- Closes a tall opening in an instrument's rounded nose, so that users see the syringe but can't reach it. It must look like part of the nose.
- Datum: the nose's upright axis, at the lowest screw. The nose's outside radius is 33.5 mm.
- Opening: its left edge is 14 mm right of the axis. At the right a door's edge stands 31.8 mm right and 14.2 mm in front.
- Height: from the nose's lower rim, about 12.5 mm below the datum and sloping 1 in 20, to a roof 317 mm above it.
- Fixing: five bosses for 2.9 mm tapping screws, behind the shell's wall, 7 mm right of the axis, at 0, 76, 152, 228 and 304 mm. Their faces are 22 mm in front of the axis and look to the rear.
- Between the bosses the shell has a ledge behind the left edge.
- Handled daily; solvent vapour. 2,000 a year.

To look like part of the nose, the pane continues its 33.5 mm radius, 2.5 mm thick, over about 37° of arc. It runs down to the sloping lower rim, so no sill shows.

It has to be clear and take knocks, so I mould it in smoked polycarbonate in a polished tool. Acetone can craze polycarbonate. I accept that here, where there is vapour but no regular splashing.

The screws must stay out of sight. Five tabs step back from the left edge, pass behind the shell's wall and lie on the bosses, where they are screwed from inside. They are 17 mm high at the pane and narrow toward the screw. Between them the shell's ledge backs the edge, so a push from outside doesn't open a gap.

The pane turns away from the front by less than a quarter circle, and the tabs lie square to the front. So everything draws from one straight mould, front to back, without slides. The gate goes on the right edge, which faces the door's edge.

Round 3.2 mm holes leave the 2.9 mm screws 0.15 mm of play each way, and a 0.1% difference in shrinkage between pane and shell uses that up over the 152 mm from the middle screw to the end ones. So only the middle hole is round, and the other four are upright slots, 3.2 x 4.2 mm, with 0.65 mm of play up and down. In sharp inner corners, knocks and vapour can start cracks in polycarbonate, so the tabs' inner corners have a radius of 0.5 mm. That leaves 0.4 mm to the ends of the shell's ledge.

CAD program (build123d, mm):

```python
"""Window. x runs right, y to the rear and z up; the brief's datum is at (-7, 44.5, 133)."""

from functools import cache
from math import cos, radians, sin, tan
from build123d import *

WALL = 2.5
DRAFT = 0.6
SLOPE = tan(radians(DRAFT))
SEAM_Y = 120
NOSE_X, NOSE_Y, NOSE_R = -7, 44.5, 33.5
NOSE_BOTTOM, NOSE_TOP, NOSE_RAKE = 115.5, 465, 0.05
ROOF_Z = 453.5
WINDOW_X, WINDOW_END = 7, -28
WINDOW_TABS, WINDOW_TAB_X, WINDOW_TAB_Y = range(133, 440, 76), 0, 22.5
WINDOW_TAB_W = 16
WINDOW_DATUM, WINDOW_SLOT, WINDOW_ROUND = WINDOW_TABS[2], 1, 0.5
WINDOW_BACK = 30.5
CUT = Mode.SUBTRACT


def polar(r, angle):
    return r * cos(radians(angle)), r * sin(radians(angle))


def front_plane(y):
    """Sketches on it read (x, z) and grow toward the front."""
    return Plane.XZ.offset(-y)


def outline(*corners):
    """A face through corners (x, y); a third number rounds that corner."""
    with BuildSketch(mode=Mode.PRIVATE) as face:
        Polygon(*[c[:2] for c in corners], align=None)
        for x, y, r in (c for c in corners if len(c) == 3):
            fillet(face.vertices().sort_by_distance((x, y, 0))[0], r)
    return face.sketch


def upright(plan, bottom, top, rake=SLOPE, fall=SLOPE):
    """A plan between a floor that rises by rake and a roof that falls toward the front."""
    with BuildPart(mode=Mode.PRIVATE) as body:
        extrude(plan, NOSE_TOP + 20)
        split(bisect_by=Plane((0, SEAM_Y, bottom), z_dir=(0, rake, 1)), keep=Keep.TOP)
        split(bisect_by=Plane((0, SEAM_Y, top), z_dir=(0, -fall, 1)), keep=Keep.BOTTOM)
    return body.part


def nose_ring(outer, inner):
    """The ring between two depths under the nose's round face."""
    with BuildSketch(mode=Mode.PRIVATE) as ring:
        with Locations((NOSE_X, NOSE_Y)):
            Circle(NOSE_R - outer)
            Circle(NOSE_R - inner, mode=CUT)
    return ring.sketch


def pane_back(x):
    """The y of the pane's inner face, sunk 0.05 into the pane, where a tab's radius runs out."""
    return NOSE_Y - ((NOSE_R - WALL + 0.05) ** 2 - (x - NOSE_X) ** 2) ** 0.5


def window_tab(z):
    """A tab from the pane back to its boss, with a radius in each inner corner.

    It is what three outlines have in common: from the front, from above, and turned about the nose's axis.
    """
    half, back, tip = WINDOW_TAB_W / 2, WINDOW_TAB_Y + WALL, WINDOW_TAB_X - 4.5
    edge, root, deep = WINDOW_X + 0.1, WINDOW_X + 2.35, WINDOW_X + 4
    inmost, inner, outer = NOSE_X + 18, NOSE_X + NOSE_R - WALL + 0.02, NOSE_X + NOSE_R - 1
    with BuildPart(mode=Mode.PRIVATE) as tab:
        extrude(front_plane(back) * outline((tip, z - 4), (WINDOW_X, z - half - 2), (deep + 2, z - half - 2), (deep + 2, z + half + 2), (WINDOW_X, z + half + 2), (tip, z + 4)), 9)
        extrude(outline((edge, 16.5), (deep, 18), (deep, pane_back(deep)), (root, pane_back(root), WINDOW_ROUND), (WINDOW_X + 2.2, back + 1),
                        (tip - 1, back + 1), (tip - 1, WINDOW_TAB_Y), (WINDOW_X + 0.04, WINDOW_TAB_Y, WINDOW_ROUND), (edge, 18)), NOSE_TOP, mode=Mode.INTERSECT)
        height = outline((inmost, z - half - 0.3), (inner, z - half - 0.5, WINDOW_ROUND), (inner, z - half - 3), (outer, z - half - 3),
                         (outer, z + half + 3), (inner, z + half + 3), (inner, z + half + 0.5, WINDOW_ROUND), (inmost, z + half + 0.3))
        revolve(front_plane(NOSE_Y) * height, Axis((NOSE_X, NOSE_Y, 0), (0, 0, 1)), mode=Mode.INTERSECT)
    return tab.part


@cache
def make_window():
    x, y = polar(NOSE_R, WINDOW_END)
    end_x, end_y, back = NOSE_X + x, NOSE_Y + y, WINDOW_TAB_Y + WALL
    pane = nose_ring(0, WALL) & outline((WINDOW_X + 0.1, 0), (end_x, 0), (end_x, end_y + 1), (end_x - WALL, WINDOW_BACK), (WINDOW_X + 0.1, WINDOW_BACK))
    with BuildPart() as window:
        add(upright(pane, NOSE_BOTTOM, ROOF_Z - WALL - 0.2, NOSE_RAKE))
        # Screw tabs behind the shell
        for z in WINDOW_TABS:
            add(window_tab(z))
        # The round middle hole locates the pane; the others are slots, since pane and shell may shrink differently
        with BuildSketch(front_plane(back)):
            with Locations((WINDOW_TAB_X, WINDOW_DATUM)):
                Circle(1.6)
            with Locations(*[(WINDOW_TAB_X, z) for z in WINDOW_TABS if z != WINDOW_DATUM]):
                SlotCenterToCenter(WINDOW_SLOT, 3.2, rotation=90)
        extrude(amount=WALL, mode=CUT)
    return window.part


result = make_window()
```
